Design the rear cover of a robot's elbow housing. Behind it are the forearm-roll motor, its belt and the cable brackets. The datum is the housing's rear face and the roll axis; left and up are positive.

The face runs from -76 to +100 mm across and from -68 to +81 up, with 38 mm corners. Its M4 threads are at (-70, 6), (12, 75), (-60.6, -52.6), (-60.6, 65.6), (84.6, -52.6) and (84.6, 65.6). A gasket 0.8 mm thick when squeezed lies between.

The motor is centred at (53.3, 0). Its 60 mm square frame ends 29 mm behind the face, and its encoder, which stays within the same square, 49 mm behind. A cross barrel of 90 mm radius runs below the cover; its axis lies 160 mm below the roll axis and 50 mm behind the face. Keep clear of it. Dust-tight, removable for belt service, 800 a year.

Two neighbours fix this shape: the encoder, 49 mm behind the face, and the barrel underneath. A height of 58 mm with a 4 mm back leaves almost 6 mm behind the encoder.

The lower edge of the face is only 2 mm above the top of the barrel. A wall standing square to the face would pass the barrel with less than 3 mm. I lean all the walls inward by 7°, which opens that gap to about 7.5 mm and also draws easily from the sand. The back edge is rounded at 20 mm.

It is a sand casting in A356, with a faced rim and paint outside. The six M4 x 16 screws bear 7 mm above the rim, and a flute above each lets the driver in from behind, clear of the barrel.

The part in build123d (millimetres):

```python
"""J4 cover. J4 is the roll axis, and J3 the axis of the cross barrel.

The part's origin lies on the roll axis at the cover's rim, 0.8 mm behind the housing's face; x points left, y down and z to the rear.
"""

import math
from functools import cache
from typing import NamedTuple
from build123d import *

ELBOW_RISE = 160  # J4 above J3
CENTRE = (0, 0)
J4_AT = (0, ELBOW_RISE)
DRAFT = 1.2
SLOPE = math.tan(math.radians(DRAFT))
GASKET_T, FOAM_T, GASKET_GAP = 1, 1.2, 0.8  # rubber under castings, closed-cell foam under sheet lids, and both as squeezed
PITCH = {3: 0.5, 4: 0.7, 5: 0.8, 6: 1, 8: 1.25, 10: 1.5, 12: 1.75, 16: 2}
TAP_DRILL = {3: 2.5, 4: 3.3, 5: 4.2, 6: 5, 8: 6.8, 10: 8.5, 12: 10.2, 16: 14}
CLEARANCE = {3: 3.4, 4: 4.5, 5: 5.5, 6: 6.6, 8: 9, 10: 11, 12: 13.5, 16: 18}
COUNTERBORE = {3: 6.5, 4: 8, 5: 10, 6: 11, 8: 15, 10: 18, 12: 20, 16: 32}
CAP_HEAD = {3: (5.5, 2.5), 4: (7, 3), 5: (8.5, 4), 6: (10, 5), 8: (13, 6), 10: (16, 8), 12: (18, 10), 16: (24, 14)}  # ISO 4762: head, key
BUTTON_HEAD = {4: (7.6, 2.5), 6: (10.5, 4), 8: (14, 5)}  # ISO 7380


def sense(way):
    return -1 if way[0] == "-" else 1


def spot(way, level, at=CENTRE):
    u, v = at
    return Vector({"X": (level, u, v), "Y": (u, level, v), "Z": (u, v, level)}[way[-1]])


def toward(way):
    return spot(way, sense(way))


def plane(way, level):
    """The sketch plane at that level."""
    flat = {"X": Plane.YZ, "Y": Plane.XZ, "Z": Plane.XY}[way[-1]]
    return Plane(spot(way, level), flat.x_dir, flat.z_dir)


def stand(way, level, at=CENTRE, turn=0):
    """The place of a piece whose own z looks that way."""
    return Plane(spot(way, level, at), plane(way, 0).x_dir, toward(way)).location * Rot(0, 0, turn)


def point(frame, x=0, y=0, z=0):
    return [round(c, 4) for c in (frame * Pos(x, y, z)).position]


def polar(radius, angle, at=CENTRE):
    return at[0] + radius * math.cos(math.radians(angle)), at[1] + radius * math.sin(math.radians(angle))


def grid(us, vs):
    return [(u, v) for u in us for v in vs]


def oblong(u0, u1, v0, v1, r):
    return [(u0 + r, v0 + r, r), (u1 - r, v0 + r, r), (u1 - r, v1 - r, r), (u0 + r, v1 - r, r)]


def grown(circles, by):
    return [(u, v, r + by) for u, v, r in circles]


def outline(circles, way="Z", level=0):
    """The face inside an outline."""
    if len(circles) == 1:
        u, v, r = circles[0]
        return plane(way, level) * Face(Wire.make_circle(r, Plane((u, v, 0))))
    normals = []
    for (u0, v0, r0), (u1, v1, r1) in zip(circles, circles[1:] + circles[:1]):
        normals.append(math.degrees(math.atan2(v1 - v0, u1 - u0) - math.acos((r0 - r1) / math.hypot(u1 - u0, v1 - v0))))
    edges = []
    for k, (u, v, r) in enumerate(circles):
        arrive, leave, after = normals[k - 1], normals[k], circles[(k + 1) % len(circles)]
        sweep = (leave - arrive) % 360 - (360 if r < 0 else 0)
        if r:
            edges.append(Edge.make_three_point_arc(*(polar(r, arrive + sweep * f, (u, v)) for f in (0, 0.5, 1))))
        edges.append(Edge.make_line(polar(r, leave, (u, v)), polar(after[2], leave, after)))
    return plane(way, level) * Face(Wire(edges))


def rim(shape, way, level):
    """The edges that lie at that level."""
    return [e for e in shape.edges() if all(abs((e @ t).dot(spot(way, 1)) - level) < 1e-4 for t in (0, 0.3, 0.7))]


def pad(circles, way, start, end, parting=None, rounds=(0, 0), draft=DRAFT):
    """An outline drawn from start to end, with draft away from the parting if there is one, and rounded rims."""
    if parting is None:
        body = Solid.extrude(outline(circles, way, start), spot(way, end - start))
    else:
        widest = sorted((start, end, parting))[1]
        sections = [outline(grown(circles, -abs(level - widest) * math.tan(math.radians(draft))), way, level) for level in sorted({start, widest, end})]
        body = Solid.make_loft([s.outer_wire() for s in sections], ruled=True)
    for level, radius in zip((start, end), rounds):
        if radius:
            body = body.fillet(radius, rim(body, way, level))
    return body


def half_section(profile):
    """A face in XZ through (radius, z) or (radius, z, corner radius)."""
    face = Face(Wire.make_polygon([p[:2] for p in profile]))
    for r, z, corner in (p for p in profile if len(p) == 3):
        face = face.fillet_2d(corner, [face.vertices().sort_by_distance((r, z, 0))[0]])
    return Plane.XZ * face


def turned(profile, way="Z", at=CENTRE):
    return stand(way[-1], 0, at) * Solid.revolve(half_section(profile), 360, Axis.Z)


class Flat(NamedTuple):
    """A milled face. land: how far in from its outline there is metal; walls: metal stands beside it."""

    name: str
    way: str
    level: float
    region: list
    land: float = 0
    walls: bool = False
    rise: float = 8

    def solids(self):
        return [pad(self.region, self.way, self.level, self.level + sense(self.way) * self.rise)]


class Holes(NamedTuple):
    """kind: drill (through), blind, flat (counterbore or spot face), ream or tap."""

    name: str
    way: str
    top: float
    depth: float
    d: float
    points: list
    kind: str = "drill"
    fine: float = 0

    @property
    def pitch(self):
        return self.fine or PITCH[self.d]

    @property
    def drilled(self):
        """Diameter and full depth of the drilling."""
        if self.kind == "tap":
            return self.d - self.fine if self.fine else TAP_DRILL[self.d], self.depth + 2 * self.pitch
        return (self.d - 0.2, self.depth + 1) if self.kind == "ream" else (self.d, self.depth)

    def solids(self, point_angle=140):
        d, depth = self.drilled
        tip = 0 if self.kind in ("drill", "flat") else d / 2 / math.tan(math.radians(point_angle / 2))
        wider = [(d / 2, -self.depth), (self.d / 2, -self.depth)] if d < self.d else []
        hole = turned([(0, -depth - tip), (d / 2, -depth), *wider, (self.d / 2, 0), (0, 0)])
        return [stand(self.way, self.top, p) * hole for p in self.points]

    def threads(self, place=Location()):
        """The threads, as seen from a piece that stands at that place."""
        mouths = [place.inverse() * stand(self.way, self.top, p) for p in self.points]
        return [{"male": False, "d": self.d, "pitch": self.pitch, "from": point(m), "to": point(m, 0, 0, -self.depth)} for m in mouths]


def machine(*features, place=Location()):
    """Cuts features from the part being built, which stands at that place among them."""
    for feature in features:
        add([place.inverse() * solid for solid in feature.solids()], mode=Mode.SUBTRACT)


class Screws(NamedTuple):
    """A pattern of screws whose heads look that way and bear at seat; their threads begin at face."""

    name: str
    way: str
    seat: float
    face: float
    points: list
    d: int
    length: int
    standard: str = "ISO4762"

    def tapped(self, depth=0):
        depth = depth or math.ceil(self.length - abs(self.seat - self.face) + 1.6 * PITCH[self.d])
        return Holes(self.name, self.way, self.face, depth, self.d, self.points, "tap")

    def clear(self, depth=0):
        return Holes(self.name, self.way, self.seat, depth or abs(self.seat - self.face), CLEARANCE[self.d], self.points)

    def sunk(self, depth, d=0):
        return Holes(self.name, self.way, self.seat + sense(self.way) * depth, depth, d or COUNTERBORE[self.d], self.points, "flat")

    def on(self, link):
        screw = (make_cap_screw if self.standard == "ISO4762" else make_button_screw)(self.d, self.length)
        return [link * stand(self.way, self.seat, p) * screw for p in self.points]

    @property
    def names(self):
        return copies(self.name, len(self.points))


class Hatch(NamedTuple):
    """An opening that is shut on a gasket: the face, the outline of its lid or cover, and the screws round it."""

    way: str
    level: float
    edge: list
    land: float
    screws: Screws
    at: tuple
    gasket_t: float

    @property
    def window(self):
        return grown(self.edge, -self.land)

    def own(self, circles):
        """Points or circles in the frame of the lid."""
        flip = 1 if self.way in ("+X", "-Y", "+Z") else -1
        return [(u - self.at[0], flip * (v - self.at[1]), *r) for u, v, *r in circles][::flip]

    def place(self, gap=GASKET_GAP):
        return stand(self.way, self.level + sense(self.way) * gap, self.at)

    @property
    def gasket(self):
        return self.place((GASKET_GAP - self.gasket_t) / 2)

    @property
    def ear(self):
        """The thickness under the screws' heads."""
        return round(abs(self.screws.seat - self.level) - GASKET_GAP, 3)


def hatch(name, way, level, edge, land, points, d, length, ear, at=CENTRE, sheet=False):
    standard, gasket_t = ("ISO7380", FOAM_T) if sheet else ("ISO4762", GASKET_T)
    return Hatch(way, level, edge, land, Screws(name + " screw", way, level + sense(way) * (GASKET_GAP + ear), level, points, d, length, standard), at, gasket_t)


class Cup(NamedTuple):
    """A cast cover on a hatch."""

    hatch: Hatch
    height: float
    draft: float
    crown: float
    wall: float = 4


def copies(piece, count):
    return [f"{piece}-{k + 1}" for k in range(count)]


J4_HATCH = hatch("J4 cover", "-X", 50, oblong(-76, 100, 92, 241, 38), 12, [(-70, 166), (12, 235), *grid((-60.6, 84.6), (107.4, 225.6))], 4, 16, 7, J4_AT)
J4_COVER = Cup(J4_HATCH, 58, 7, 20)


def cover_cuts(hatch, reach):
    """The rim and the screw holes of a cast cover; reach: how high the metal stands over the screws' seats."""
    points, d, ear = hatch.own(hatch.screws.points), hatch.screws.d, hatch.ear
    return [
        Flat("Rim", "-Z", 0, grown(hatch.own(hatch.edge), 8), hatch.land + 14, rise=3),
        Holes("Screw hole", "-Z", 0, ear + 2, CLEARANCE[d], points),
        Holes("Screw seat", "+Z", ear + reach, reach, COUNTERBORE[d] + (d > 4) + 3 * (reach > 5), points, "flat"),
    ]


def flutes(cup, grow, start):
    """A groove from each screw's seat up the side of a cover."""
    edge, grooves = outline(cup.hatch.own(cup.hatch.edge)).outer_wire(), []
    r = COUNTERBORE[cup.hatch.screws.d] / 2 + 1.2 + grow + cup.height * SLOPE
    for at in cup.hatch.own(cup.hatch.screws.points):
        out = Vector(at) + (edge.closest_points(Vertex(*at, 0))[0] - Vector(at)) * 4
        grooves.append(pad([(*at, r), (out.X, out.Y, r + 3)], "Z", start, cup.height + 1, cup.height + 1))
    return grooves


def cup_outside(cup):
    with BuildPart() as cover:
        add(pad(cup.hatch.own(cup.hatch.edge), "Z", -2, cup.height, -2, (0, cup.crown), cup.draft))
        add(flutes(cup, 0, cup.hatch.ear + 1.5), mode=Mode.SUBTRACT)
    return cover.part


def cup_cores(cup):
    edge = grown(cup.hatch.own(cup.hatch.edge), -cup.wall - 1)
    with BuildPart() as hollow:
        add(pad(edge, "Z", -3, cup.height - cup.wall, -3, (0, cup.crown - cup.wall), cup.draft))
        add(flutes(cup, cup.wall, -4), mode=Mode.SUBTRACT)
        add(pad(grown(edge, -18), "Z", -25, -3, -3))
    return [hollow.part]


def hexagon(across, start, end):
    with BuildPart() as prism:
        with BuildSketch(Plane.XY.offset(start)):
            RegularPolygon(across / 2, 6, major_radius=False)
        extrude(amount=end - start)
    return prism.part


def shank(d, length):
    return [(0, -length), (d / 2 - 0.4, -length), (d / 2, 0.4 - length), (d / 2, 0)]


@cache
def make_cap_screw(d, length):
    head, key = CAP_HEAD[d]
    with BuildPart() as screw:
        revolve(half_section([*shank(d, length), (head / 2, 0), (head / 2, 0.9 * d), (head / 2 - 0.1 * d, d), (0, d)]), Axis.Z)
        add(hexagon(key, 0.45 * d, d), mode=Mode.SUBTRACT)
    return screw.part


@cache
def make_button_screw(d, length):
    (head, key), high = BUTTON_HEAD[d], 0.55 * d
    with BuildPart() as screw:
        revolve(half_section([*shank(d, length), (head / 2, 0), (head / 2, 0.25 * high, 0.2 * high), (0.22 * head, high), (0, high)]), Axis.Z)
        add(hexagon(key, 0.4 * high, high), mode=Mode.SUBTRACT)
    return screw.part


cup = J4_COVER

with BuildPart() as cover:
    add(cup_outside(cup))
    add(cup_cores(cup), mode=Mode.SUBTRACT)
    machine(*cover_cuts(cup.hatch, 2))

result = cover.part
```
